This link joins shoulder and elbow of a 12 kg welding robot. Origin: shoulder axis (y), x forward, z up; the link lies on the −y side.

- Shoulder reducer output: face at y = −56, pilot 144, twelve M10 threads on a 104 circle.
- Elbow reducer output: axis 770 up, face at y = −87, pilot 110, nine M8 threads on an 84 circle.
- Peak torques: 1,960 N m at the shoulder, 1,020 at the elbow, 1,600 sideways or in twist when the robot swings.
- Shoulder stops: buffers on the turret show their faces at 204° and −55° (from forward, upward positive), radius 107. Contact is wanted at −58° and +173° of lean.
- Elbow stops: two 21 mm bolt heads at radius 92, at 0° and 80° on the level elbow. Contact at −78° and +148°.
- A 40 mm harness climbs the inner face in two clamps, each with two M6 screws 68 apart.
- A guide for the user's hoses sits on the outer face, on two M5 screws 60 apart that come through from the inner face.
- With the arm upright and the elbow level, an 8 mm gauge pin enters the arm through the turret, at radius 109 and 132° about the shoulder, and another through the elbow, at radius 96 and −105° about its axis.
- 200 a year.

Twist decides the section. Between its pocketed ends the arm is a closed box, 96 × 55 with 12 mm walls; slit open, it would be about 17 times softer in torsion. Bending gives 1,960 / 60 cm³ = 33 MPa in the swing plane and, at the shoulder's pocket, 1,600 / 22 cm³ = 73 MPa across it.

Ductile iron takes shocks at the stops and flexes less than half as much as aluminium. The box is cored, so it is sand-cast lying flat, with two 30 mm core holes in its inner face.

Each hub has a shallow pilot bore for its reducer. The bolts go in from outside, their heads in an 18 deep recess under a cap.

The shoulder dog spans 118° to 146°: −55 + 173 and 204 − 58. The elbow's dog carries its own two buffers, which meet the bolt heads. One pad on the inner face takes two harness clamps and an earth screw, another the heads of the hose guide's screws.

CAD program (build123d, mm):

```python
"""Lower arm."""

import math
from bisect import bisect
from collections import namedtuple
from functools import cache
from build123d import *

ARM_LENGTH = 770  # J2 to J3
STOCK = 3  # machining stock on castings
DRAFT = math.tan(math.radians(1))
LEAD_IN = 0.5  # chamfer of seats and turned edges
FACE_GROOVE = 1.5
BUFFER_D, BUFFER_HIGH, BUFFER_STUD = 20, 10, (6, 10)  # polyurethane buffers on the hard stops
ZERO_PIN = 8  # gauge pin that sets the zero of shoulder and elbow
CLAMP_HOLES = 68
Cycloid = namedtuple("Cycloid", "flange thick spigot depth output proud case_circle case_screw output_circle output_screw output_count bore")
J2_GEAR = Cycloid(189, 22, 154, 37, 144, 6, 170, 8, 104, 10, 12, 41)
J3_GEAR = Cycloid(159, 22, 118, 39, 110, 5, 135, 6, 84, 8, 9, 41)
CHEEK_HALF = 28
J3_MEETS = (-78, 148)
ARM_PARTING, ARM_WALL, ARM_CORNER = -94, 12, 10
LOW_HUB_D, LOW_HUB_OUT, LOW_HUB_IN = 170, -100, -53
TOP_HUB_D, TOP_HUB_FOOT, TOP_HUB_OUT, TOP_HUB_STEP, TOP_HUB_IN = 134, 147, -128, -106, -84
LOW_CAP_D, TOP_CAP_D, CAP_SEAT, HEAD_ROOM = 134, 118, 7, 18
HUB_SEAL_D = 48
ARM_ROWS = [(0, -83, 81, -99, -58), (50, -98, 62, -110, -58), (100, -104, 32, -121, -58), (140, -104, 9, -127, -62), (180, -104, -4, -130, -69), (240, -104, -9, -130, -75),
            (380, -105, -9, -130, -75), (520, -105, -9, -130, -76), (600, -97, -2, -130, -78), (660, -86, 15, -129, -83), (700, -78, 32, -127, -86), (765, -63, 54, -124, -88)]
ARM_X, ARM_FACE = -58, -130  # the straight part: its middle and its outer face
PAD_HEIGHTS, PAD_FACE, PAD_HOLES = (268, 481), -138, 50
GUIDE_Z = 369
GUIDE_PAD = -70
LOW_FLOOR, TOP_FLOOR = -84, -104  # of the pockets beside the hubs
CORE_HOLE_D, CORE_HOLE_HEIGHTS = 30, (305, 556)  # the core's prints
CLAMP_X, CLAMP_HEIGHTS, CLAMP_PAD_Z, ARM_EARTH_Z = -56.5, (240, 266), 244, 218
J2_DOG_ENDS, J2_DOG_FACE, J3_DOG_FACE = (118, 146), -35, -49.5
J2_ZERO, J3_ZERO = (109, 132), (96, -105)  # radius and angle of the gauge holes
ELBOW_SEAT = -60
STOP_RADIUS, STOP_ANGLES, STOP_HEAD = 92, (0, 80), 21
DRILL_POINT, JIG_POINT = 140, 118  # carbide drills on the machines, HSS on the drill press
Flat = namedtuple("Flat", "up level outline stock")  # an open face, milled over the rectangle or disc `outline`
Pocket = namedtuple("Pocket", "up level outline depth")  # a recess inside the corners (u, v, radius)
Bore = namedtuple("Bore", "up level spot d depth cored lead", defaults=(0, LEAD_IN))  # cored: its size before milling
Drilled = namedtuple("Drilled", "up level spots d depth cbore sunk reamed tip", defaults=(0, 0, False, DRILL_POINT))  # cbore, sunk: its counterbore
Tapped = namedtuple("Tapped", "up level spots d thread through", defaults=(False,))
Spotfaced = namedtuple("Spotfaced", "up level spots d depth")  # flat seats for washers, in a cast face
Mouth = namedtuple("Mouth", "up level spot d depth angle")  # the long lead-in of a bore that an O-ring is pushed into
Disc = namedtuple("Disc", "spot d")
Slanted = namedtuple("Slanted", "place hole")  # holes given in the frame of a face that looks along no axis
WAYS = {s + a: Vector(*(int(s + "1") * (a == b) for b in "XYZ")) for s in "+-" for a in "XYZ"}
PITCH = {3: 0.5, 4: 0.7, 5: 0.8, 6: 1, 8: 1.25, 10: 1.5, 12: 1.75, 14: 2, 16: 2}  # ISO 261, coarse
TAP_DRILL = {3: 2.5, 4: 3.3, 5: 4.2, 6: 5, 8: 6.8, 10: 8.5, 12: 10.2, 14: 12, 16: 14}
CLEAR = {3: 3.4, 4: 4.5, 5: 5.5, 6: 6.6, 8: 9, 10: 11, 12: 13.5, 16: 18}  # ISO 273, medium; M16 has 0.5 more


def point(up, level, spot=(0, 0)):
    place = list(spot[:2])
    place.insert("XYZ".index(up[1]), level)
    return Vector(*place)


def on(up, level, spot=(0, 0)):
    """The plane of a face, its normal pointing out of the metal."""
    return Plane(point(up, level, spot), x_dir=(0, 1, 0) if up[1] == "X" else (1, 0, 0), z_dir=WAYS[up])


def polar(radius, angle, centre=(0, 0)):
    return centre[0] + radius * math.cos(math.radians(angle)), centre[1] + radius * math.sin(math.radians(angle))


def ring(d, count, start=0, centre=(0, 0)):
    return [polar(d / 2, start + 360 * k / count, centre) for k in range(count)]


def block(u0, u1, v0, v1, radius=0):
    return [(u0, v0, radius), (u1, v0, radius), (u1, v1, radius), (u0, v1, radius)]


def turned_by(spots, angle, centre=(0, 0)):
    return [(*polar(math.hypot(u, v), angle + math.degrees(math.atan2(v, u)), centre), *rest) for u, v, *rest in spots]


def inset(corners, by):
    """The same outline, drawn in by `by` all round."""
    spots = [Vector(*c[:2]) for c in corners]
    hand = math.copysign(1, sum(a.cross(b).Z for a, b in zip(spots, spots[1:] + spots[:1])))
    moved = []
    for k, corner in enumerate(corners):
        a, b = (spots[k] - spots[k - 1]).normalized(), (spots[(k + 1) % len(spots)] - spots[k]).normalized()
        place = spots[k] + Vector(-a.Y - b.Y, a.X + b.X) * (hand * by / (1 + a.dot(b)))
        radius = corner[2] if len(corner) > 2 else 0
        moved.append((place.X, place.Y, radius and max(radius - by * math.copysign(1, hand * a.cross(b).Z), 0.5)))
    return moved


def contour(corners, up="+Z", level=0):
    """A closed wire through corners (u, v, radius), on a face."""
    if isinstance(corners, Wire):
        return corners
    if isinstance(corners, Disc):
        return Wire.make_circle(corners.d / 2, on(up, level, corners.spot))
    spots, bends = [point(up, level, c) for c in corners], []
    for k, corner in enumerate(corners):
        here, radius = spots[k], corner[2] if len(corner) > 2 else 0
        a, b = (spots[k - 1] - here).normalized(), (spots[(k + 1) % len(spots)] - here).normalized()
        half = math.radians(a.get_angle(b)) / 2
        run, rise = radius / math.tan(half), radius / math.sin(half) - radius
        bends.append((here + a * run, here + (a + b).normalized() * rise, here + b * run) if radius else (here,))
    edges = []
    for bend, after in zip(bends, bends[1:] + bends[:1]):
        edges += [Edge.make_three_point_arc(*bend)] if len(bend) > 1 else []
        edges += [Edge.make_line(bend[-1], after[0])] if (bend[-1] - after[0]).length > 1e-4 else []
    return Wire(edges)


def prism(corners, axis, start, end):
    return Solid.extrude(Face(contour(corners, "+" + axis, start)), WAYS["+" + axis] * (end - start))


def rod(d, axis, start, end, spot=(0, 0)):
    return Solid.make_cylinder(d / 2, abs(end - start), on("+" + axis, min(start, end), spot))


def drafted(corners, axis, parting, *ends, edge=0):
    """An outline drawn away from the parting to each end, with draft, and with a radius round the end faces."""
    levels = sorted({parting, *ends})
    if isinstance(corners, Disc):
        return lathed([(0, levels[0]), *((corners.d / 2 - DRAFT * abs(v - parting), v, edge * (v != parting)) for v in levels), (0, levels[-1])], axis, corners.spot)
    body = Solid.make_loft([contour(inset(corners, DRAFT * abs(v - parting)), "+" + axis, v) for v in levels], ruled=True)
    rims = [e for e in body.edges() for v in ends if all(abs(e.position_at(t).dot(WAYS["+" + axis]) - v) < 1e-4 for t in (0, 0.5, 1))]
    return body.fillet(edge, rims) if edge else body


def flank(corners, k, axis, parting, level):
    """The middle of the side that ends at corner k of a drafted outline, at a level; z points out of the metal, x along the side."""
    spots, pull = [point("+" + axis, level, c) for c in inset(corners, DRAFT * abs(level - parting))], WAYS["+" + axis]
    middle, along = (spots[k - 1] + spots[k]) / 2, (spots[k] - spots[k - 1]).normalized()
    out = along.cross(pull) * math.copysign(1, along.cross(pull).dot(middle - spots[k - 2]))
    return Plane(middle, x_dir=along, z_dir=out + pull * math.copysign(DRAFT, level - parting)).location


def lathed(profile, axis="Z", spot=(0, 0)):
    """The half section (radius, length, corner radius), revolved about an axis."""
    return on("+" + axis, 0, spot) * Solid.revolve(Face(contour(profile, "+Y")), 360, Axis.Z)


def drill_depth(hole):
    """How deep the full diameter is drilled."""
    if isinstance(hole, Tapped):
        return hole.thread + (0.5 if hole.through else 3 * PITCH[hole.d])
    return hole.depth + hole.reamed


def removed(f):
    """The metal that a feature takes away."""
    if isinstance(f, Slanted):
        return [f.place * shape for shape in removed(f.hole)]
    sense = int(f.up[0] + "1")
    if isinstance(f, Flat):
        return [prism(f.outline, f.up[1], f.level, f.level + sense * (f.stock + 1))]
    if isinstance(f, Pocket):
        return [prism(f.outline, f.up[1], f.level - sense * f.depth, f.level + sense * 0.5)]
    if isinstance(f, Bore):
        mouth = [(f.d / 2, -f.lead), (f.d / 2 + f.lead, 0), (f.d / 2 + f.lead, 0.01)] if f.lead else [(f.d / 2, 0.01)]
        return [on(f.up, f.level, f.spot) * lathed([(0, -f.depth), (f.d / 2, -f.depth), *mouth, (0, 0.01)])]
    if isinstance(f, Mouth):
        rim = f.d / 2 + (f.depth + 1) * math.tan(math.radians(f.angle))
        return [on(f.up, f.level, f.spot) * lathed([(0, -f.depth), (f.d / 2, -f.depth), (rim, 1), (0, 1)])]
    if isinstance(f, Spotfaced):
        return [rod(f.d, f.up[1], f.level - sense * f.depth, f.level + sense, spot) for spot in f.spots]
    r, deep = (TAP_DRILL[f.d] if isinstance(f, Tapped) else f.d) / 2, drill_depth(f)
    side = [(0, -deep - r / math.tan(math.radians(getattr(f, "tip", DRILL_POINT) / 2))), (r, -deep)]
    if isinstance(f, Tapped):
        side += [(r, -f.thread - 0.1 * f.through), (f.d / 2, -f.thread - 0.1 * f.through), (f.d / 2, 0.01)]
    else:
        side += [(r, -f.sunk), (f.cbore / 2, -f.sunk), (f.cbore / 2, 0.01)] if f.cbore else [(r, 0.01)]
    shape = lathed([*side, (0, 0.01)])
    return [on(f.up, f.level, s) * shape for s in f.spots]


def machine(features):
    """Cuts faces, seats and holes from the part that is being built."""
    for f in features:
        add(removed(f), mode=Mode.SUBTRACT, clean=False)


def stadium(a, b, radius):
    """The corners of a slot from a to b."""
    heading = math.degrees(math.atan2(b[1] - a[1], b[0] - a[0]))
    return turned_by(block(-radius, math.dist(a, b) + radius, -radius, radius, radius), heading, a)


def eased(rows, count):
    """Rows at even heights, on curves that pass through the given ones and never overshoot them."""
    rates = [[(v - u) / (b[0] - a[0]) for u, v in zip(a, b)] for a, b in zip(rows, rows[1:])]
    slopes = [rates[0], *([2 * p * q / (p + q) if p * q > 0 else 0 for p, q in zip(a, b)] for a, b in zip(rates, rates[1:])), rates[-1]]
    out = []
    for i in range(count):
        z = rows[0][0] + (rows[-1][0] - rows[0][0]) * i / (count - 1)
        k = min(bisect([r[0] for r in rows], z) - 1, len(rows) - 2)
        h = rows[k + 1][0] - rows[k][0]
        t = (z - rows[k][0]) / h
        out.append([(1 + 2 * t) * (1 - t) ** 2 * a + t * (1 - t) ** 2 * h * p + t * t * (3 - 2 * t) * b + t * t * (t - 1) * h * q for a, b, p, q in zip(rows[k], rows[k + 1], slopes[k], slopes[k + 1])])
    return out


def gauge_hole(up, level, spot, depth, d=ZERO_PIN):
    return Drilled(up, level, [spot], d, depth, reamed=True)


def buffer_thread(place):
    return Slanted(place, Tapped("+Z", 0, [(0, 0)], BUFFER_STUD[0], BUFFER_STUD[1] + 1))


J3_SPOT = (0, ARM_LENGTH)
J2_OUTPUT_Y, J3_OUTPUT_Y = -CHEEK_HALF - J2_GEAR.thick - J2_GEAR.proud, ELBOW_SEAT - J3_GEAR.thick - J3_GEAR.proud
J2_OUTPUT_BOLTS = Drilled("-Y", LOW_HUB_OUT + HEAD_ROOM, ring(J2_GEAR.output_circle, J2_GEAR.output_count), CLEAR[J2_GEAR.output_screw], 30)
J3_OUTPUT_BOLTS = Drilled("-Y", TOP_HUB_OUT + HEAD_ROOM, ring(J3_GEAR.output_circle, J3_GEAR.output_count, 0, J3_SPOT), CLEAR[J3_GEAR.output_screw], 28)
GUIDE_SPOTS = [(ARM_X + side * 30, GUIDE_Z) for side in (1, -1)]
GUIDE_SCREWS = Drilled("+Y", GUIDE_PAD, GUIDE_SPOTS, CLEAR[5], GUIDE_PAD - ARM_FACE + 1, 10, 7)
GUIDE_HOLES = Drilled("-Y", ARM_FACE, GUIDE_SPOTS, CLEAR[5], GUIDE_PAD + STOCK + 1 - ARM_FACE)
PAD_THREADS = Tapped("-Y", PAD_FACE, [(ARM_X - 3 + side * PAD_HOLES / 2, z) for z in PAD_HEIGHTS for side in (1, -1)], 6, 10)
HUBS = [((0, 0), LOW_HUB_OUT, LOW_HUB_IN, J2_OUTPUT_Y), (J3_SPOT, TOP_HUB_OUT, TOP_HUB_IN, J3_OUTPUT_Y)]  # axis, outer face, inner face, the reducer's seat
HUB_PLUGS = [Tapped("-Y", out + HEAD_ROOM, [spot], 10, floor - out - HEAD_ROOM - 2, True) for spot, out, _, floor in HUBS]
HUB_HOLES = [hole for spot, out, inside, floor in HUBS  # grease ways
             for hole in (Drilled("-Y", out, [spot], 20, HEAD_ROOM + 2, tip=JIG_POINT), Drilled("+Y", inside + STOCK, [spot], 20, inside + STOCK - floor + 2, tip=JIG_POINT),
                          Drilled("-Y", out, [spot], TAP_DRILL[10], inside - out))]
HUB_VENTS = [Drilled("-Z", -LOW_HUB_D / 2, [(0, LOW_HUB_OUT + 13)], 3, 24, tip=JIG_POINT),  # the rooms behind the caps breathe
             Drilled("-X", -TOP_HUB_FOOT / 2, [(TOP_HUB_OUT + 13, ARM_LENGTH)], 3, 21, tip=JIG_POINT)]
ARM_CLAMP_SCREWS = Tapped("+Y", GUIDE_PAD, [spot for z in CLAMP_HEIGHTS for spot in ring(CLAMP_HOLES, 2, 0, (CLAMP_X, z))], 6, 11)
ARM_EARTH = Tapped("+Y", GUIDE_PAD, [(CLAMP_X - CLAMP_HOLES / 2, ARM_EARTH_Z)], 5, 9)
ARM_GAUGES = [gauge_hole("+Y", J2_DOG_FACE, polar(*J2_ZERO), 12), gauge_hole("+Y", J3_DOG_FACE, polar(*J3_ZERO, J3_SPOT), 12)]
J3_DOG_PARTING, J3_DOG_SETBACK = -90, STOP_HEAD / 2 + BUFFER_HIGH
J3_DOG = [corner for side, bolt, meets, middle in zip((-1, 1), STOP_ANGLES, J3_MEETS, (108, 85))
          for corner in (*turned_by([(STOP_RADIUS + 1 + side * u, side * J3_DOG_SETBACK, 1) for u in (11, -11)], bolt + meets, J3_SPOT), polar(middle, J3_ZERO[1], J3_SPOT))]
J3_BUFFERS = [buffer_thread(flank(J3_DOG, k, "Y", J3_DOG_PARTING, J3_DOG_FACE - BUFFER_D / 2)) for k in (1, 4)]
ARM_CUTS = [
    Flat("+Y", LOW_HUB_IN, Disc((0, 0), LOW_HUB_D + 4), STOCK),
    Bore("+Y", LOW_HUB_IN, (0, 0), J2_GEAR.output, LOW_HUB_IN - J2_OUTPUT_Y),
    Flat("+Y", TOP_HUB_IN, Disc(J3_SPOT, J3_GEAR.flange + 4), STOCK),
    Bore("+Y", TOP_HUB_IN, J3_SPOT, J3_GEAR.output, TOP_HUB_IN - J3_OUTPUT_Y),
    Bore("-Y", LOW_HUB_OUT, (0, 0), LOW_CAP_D, CAP_SEAT),
    Bore("-Y", LOW_HUB_OUT + CAP_SEAT, (0, 0), LOW_CAP_D - 8, HEAD_ROOM - CAP_SEAT, 20, 0),
    Bore("-Y", TOP_HUB_OUT, J3_SPOT, TOP_CAP_D, CAP_SEAT),
    Bore("-Y", TOP_HUB_OUT + CAP_SEAT, J3_SPOT, TOP_CAP_D - 8, HEAD_ROOM - CAP_SEAT, 20, 0),
    Flat("+Y", GUIDE_PAD, Disc((ARM_X, GUIDE_Z), 128), STOCK),
    Flat("+Y", GUIDE_PAD, Disc((CLAMP_X, CLAMP_PAD_Z), 120), STOCK),
    *(Bore("+Y", GUIDE_PAD, spot, 12, GUIDE_SCREWS.sunk, 0, 0) for spot in GUIDE_SPOTS),
    *(Bore("+Y", floor, spot, HUB_SEAL_D, FACE_GROOVE, 38, 0) for spot, *_, floor in HUBS),  # recesses for the O-rings round the grease ways
    *HUB_HOLES, *HUB_PLUGS, J2_OUTPUT_BOLTS, J3_OUTPUT_BOLTS, GUIDE_HOLES, PAD_THREADS, *HUB_VENTS, ARM_CLAMP_SCREWS, ARM_EARTH, *ARM_GAUGES]
LOW_POCKET = [(-98, 104, 50), (-82, 147, 32), (-14, 152, 42), (44, 58, 60), (70, -10, 5), (-68, -10, 5)]
LOW_HOLLOW = [(-95, 104, 48), (-80, 144, 30), (-16, 149, 40), (36, 64, 14), (-74, 30, 14)]
TOP_POCKET = [(-79, 634, 18), (-17, 627, 18), (24, 730, 13), (-56, 745, 13)]


def arm_section(z, rear, front, outer, inner, wall=0):
    if wall:
        return contour(block(rear + wall, front - wall, outer + wall, inner - wall, 6), "+Z", z)
    out, within = ARM_PARTING - outer, inner - ARM_PARTING
    big, small = (ARM_CORNER * math.tanh(0.8 * depth / ARM_CORNER) for depth in (out, within))
    return contour([(rear + DRAFT * out, outer, big), (front - DRAFT * out, outer, big), (front, ARM_PARTING), (front - DRAFT * within, inner, small),
                    (rear + DRAFT * within, inner, small), (rear, ARM_PARTING)], "+Z", z)


def arc_dog(centre, inner, outer, start, end):
    steps = [start + (end - start) * k / 3 for k in range(4)]
    return [(*polar(outer, a, centre), 3) for a in steps] + [(*polar(inner, a, centre), 3) for a in steps[::-1]]


@cache
def arm_outside():
    with BuildPart() as arm:
        add(Solid.make_loft([arm_section(*row) for row in eased(ARM_ROWS, 24)]))
        add(drafted(LOW_POCKET, "Y", -140, LOW_HUB_OUT + 1), mode=Mode.SUBTRACT)
        add(prism([(LOW_HUB_OUT + 1.5, -20), (LOW_HUB_OUT + 1.5, 52), (-140, 96), (-140, -20)], "X", 0, 100), mode=Mode.SUBTRACT)
        add(drafted(Disc((0, 0), LOW_CAP_D + 18), "Y", -140, LOW_HUB_OUT + 1.5), mode=Mode.SUBTRACT)
        add(drafted(LOW_HOLLOW, "Y", -140, LOW_FLOOR, edge=10), mode=Mode.SUBTRACT)
        add(drafted(TOP_POCKET, "Y", -140, TOP_FLOOR, edge=10), mode=Mode.SUBTRACT)
        add(drafted(Disc((0, 0), LOW_HUB_D), "Y", ARM_PARTING, LOW_HUB_OUT, LOW_HUB_IN + STOCK, edge=3))
        step = [(TOP_HUB_D / 2 + 0.5, TOP_HUB_STEP - 5, 6), (TOP_HUB_FOOT / 2 - 0.5, TOP_HUB_STEP, 4)]
        add(lathed([(0, TOP_HUB_OUT), (TOP_HUB_D / 2, TOP_HUB_OUT, 5), *step, (TOP_HUB_FOOT / 2, ARM_PARTING), (TOP_HUB_FOOT / 2 - 0.3, TOP_HUB_IN + STOCK), (0, TOP_HUB_IN + STOCK)], "Y", J3_SPOT))
        for z in PAD_HEIGHTS:
            add(drafted(stadium((ARM_X - 3 - PAD_HOLES / 2, z), (ARM_X - 3 + PAD_HOLES / 2, z), 11.5), "Y", ARM_FACE + 4, PAD_FACE, edge=2))
        add(drafted(block(ARM_X - 44, ARM_X + 47, GUIDE_Z - 40, GUIDE_Z + 40, 6), "Y", ARM_PARTING + 7, GUIDE_PAD + STOCK, edge=2))
        add(drafted(block(CLAMP_X - 45, CLAMP_X + 45, CLAMP_PAD_Z - 37, CLAMP_PAD_Z + 37, 6), "Y", ARM_PARTING + 7, GUIDE_PAD + STOCK, edge=2))
        add(drafted(arc_dog((0, 0), 97, 120, *J2_DOG_ENDS), "Y", -66, J2_DOG_FACE))  # J2 stop dog
        add(drafted(J3_DOG, "Y", J3_DOG_PARTING, J3_DOG_FACE))
    return arm.part


@cache
def arm_rooms():
    """Between its pockets the arm is a closed box."""
    with BuildPart() as rooms:
        add(Solid.make_loft([arm_section(*row, ARM_WALL) for row in eased(ARM_ROWS, 46)[10:37:2]]))
        add([drafted(Disc((ARM_X, z), CORE_HOLE_D), "Y", -100, -45) for z in CORE_HOLE_HEIGHTS])
    return rooms.part


outside = arm_outside()
rooms = arm_rooms()
features = ARM_CUTS + J3_BUFFERS

with BuildPart() as casting:
    add(outside)
    add(rooms, mode=Mode.SUBTRACT, clean=False)
    machine(features)

result = casting.part
```
